This is the front wall of a tow tractor's cab. It closes the gap between two side plates 1,410 mm apart, from the bumper's top at 400 mm to the cab sill at 1,210 mm above ground. Measured in mm right of the centre line and up from the ground, it takes headlamps in 114 mm holes at ±560, 560; the cab's M10 screws, threaded in the cab's own flange, at ±200 and ±580, 1,180; the dash, M8, at −520, −150, 250 and 610, 1,130; two sensor arms, M8, at ±632 and ±666, 1,175; a sensor bracket, M8, at ±40, 430; a junction box, M6, at 100 and 400, 1,000; and 30 mm cable ports at ±570, 1,075 and 0, 501. Brake brackets behind it push with 1.5 kN, and nobody can reach a nut there. Twenty a year, outdoors.

The wall has to close a 1,410 × 810 mm gap, carry the brake brackets and hold bolts that no one can reach from behind. I make it a single flat plate of S235, 12 mm thick. That thickness gives an M8 thread 1.5 diameters of length, so the dash, arms and bracket need no nuts. Thin sheet would need a nut or a boss at every one of those holes.

The cab's M10 screws find their thread in the cab's flange, so they pass through 11 mm clearance holes. Lamp openings, cable ports and clearance holes are cut in one laser run, which also marks the threads' centres for drilling and tapping. That fixes their positions to each other without a jig.

There are no folds. The side plates and bumper hold three edges, and the plate is simply welded to them. The cut edges are broken before painting, since hands meet them. The plate weighs about 105 kg.

The model, in build123d:

```python
"""Nose plate."""

from build123d import *

SIDES = (-1, 1)  # left, right
HALF, SIDE_T = 725, 20
INNER = HALF - SIDE_T
NOSE_X = -2800
NOSE_T = 12
FENDER_T = 25
FENDER_TOP = 400
TOE_X = NOSE_X + FENDER_T
NOSE_FACE = TOE_X - NOSE_T
TAIL_X = 455
TAIL_T = 50
END_X = TAIL_X + TAIL_T
CAB_X = -1540
COWL_Z, WAIST_Z = 1210, 1320
FLOOR_T = 8
RAIL_Y, RAIL_T = 290, 20
RAIL_OUT = RAIL_Y + RAIL_T
LAMP_HOLE, LAMP_Z, RED_LAMP_Y, WHITE_LAMP_Y = 114, 732, 610, 470  # four-inch lamps in grommets
HEADLAMP_Y, HEADLAMP_Z = 560, 560
LEAD_HOLE = 30
LOOM_BOX = (280, 90, 60)
TAIL_BOX = (150, 70, 60)
CAB_FLANGE_H = 60
CAB_SHIM = 4  # room to lower the cab into the body; shims, picked to suit, fill it
ARM_Y = 700
ARM_Z = 1175
NOSE_LIDAR_Z = 480
QUARTER = 6.35  # 1/4-20 UNC
CLEAR = {3: 3.4, 4: 4.5, 5: 5.5, 6: 6.6, QUARTER: 7, 8: 9, 10: 11, 12: 13.5, 16: 17.5, 20: 22}
UP = (0, 0, 1)
FORE = (-1, 0, 0)
AFT = (1, 0, 0)
LEFT = (0, -1, 0)
RIGHT = (0, 1, 0)
UNDER = (Align.CENTER, Align.CENTER, Align.MAX)
CUT = Mode.SUBTRACT
HERE = Location()


def at(point, up=UP, x=None):
    """A place whose z axis is up. For a screw it is the seat of the head, for a hole its mouth."""
    return Location(Plane(point, x_dir=x or ((0, 1, 0) if abs(Vector(up).X) > 0.9 else Vector(RIGHT).cross(Vector(up)) if abs(Vector(up).Y) < 0.9 else AFT), z_dir=up))


def over(places, holes=(HERE,), lift=0):
    """The holes of a piece, at each of its places, lifted along their axes."""
    return [place * hole * Pos(0, 0, lift) for place in places for hole in holes]


def across(x=0):
    """Sketch plane for an end view, (y, z); it extrudes to the rear."""
    return Plane.YZ.offset(x)


def panel(x0, x1, y0, y1, r=0, mode=Mode.ADD):
    with Locations(((x0 + x1) / 2, (y0 + y1) / 2)):
        RectangleRounded(abs(x1 - x0), abs(y1 - y0), r, mode=mode) if r else Rectangle(abs(x1 - x0), abs(y1 - y0), mode=mode)


def bore(places, d, depth):
    if places:
        with Locations(*places):
            Cylinder(d / 2, depth, align=UNDER, mode=CUT)


CAB_FLANGES = [at((TOE_X, 0, COWL_Z - CAB_FLANGE_H / 2), FORE), at((CAB_X - FLOOR_T - CAB_SHIM, 0, WAIST_Z - CAB_FLANGE_H / 2), AFT)]
CAB_FLANGE_HOLES = [Pos(y, 0, 0) for y in (-580, -200, 200, 580)]
FRONT_CAB_SCREWS = over(CAB_FLANGES[:1], CAB_FLANGE_HOLES, NOSE_T)
DASH_HOLES = [at((TOE_X, y, 1130), AFT) for y in (-520, -150, 250, 610)]
LOOM_BOXES = [at((TOE_X, 250, 1000), AFT), at((CAB_X, -30, 790), AFT), at((60, -RAIL_OUT, 770), LEFT), at((60, RAIL_OUT, 770), RIGHT, FORE)]  # dash, engine, left and right tail
LOOM_BOX_HOLES, TAIL_BOX_HOLES = ([Pos(s * (size[0] / 2 + 10), 0, 0) for s in SIDES] for size in (LOOM_BOX, TAIL_BOX))
NOSE_BRACKET = Pos(NOSE_FACE, 0, NOSE_LIDAR_Z)
NOSE_PORTS = [*[at((NOSE_FACE, s * 570, 1075), FORE) for s in SIDES], NOSE_BRACKET * at((0, 0, 21), FORE)]  # one for each lidar
NOSE_BRACKET_HOLES = [at((0, s * 40, -50), FORE) for s in SIDES]
LIDAR_ARMS = [Pos(NOSE_FACE, s * ARM_Y, ARM_Z) * Rot(90 + 90 * s, 0, 0) for s in SIDES]  # +y points inward
ARM_FOOT_HOLES = [at((0, y, 0), FORE) for y in (34, 68)]
LAMPS = [at((END_X, s * y, LAMP_Z), AFT) for y in (RED_LAMP_Y, WHITE_LAMP_Y) for s in SIDES] + [at((NOSE_FACE, s * HEADLAMP_Y, HEADLAMP_Z), FORE) for s in SIDES]

with BuildPart() as part:
    with BuildSketch(across(NOSE_FACE)):
        panel(-INNER, INNER, FENDER_TOP, COWL_Z)
    extrude(amount=NOSE_T)
    bore(LAMPS[4:], LAMP_HOLE, NOSE_T)
    bore(FRONT_CAB_SCREWS, CLEAR[10], NOSE_T)
    bore(over([NOSE_BRACKET], NOSE_BRACKET_HOLES) + over(LIDAR_ARMS, ARM_FOOT_HOLES) + DASH_HOLES, 8, NOSE_T)
    bore(NOSE_PORTS, LEAD_HOLE, NOSE_T)
    bore(over(LOOM_BOXES[:1], LOOM_BOX_HOLES), 6, NOSE_T)

result = part.part
```
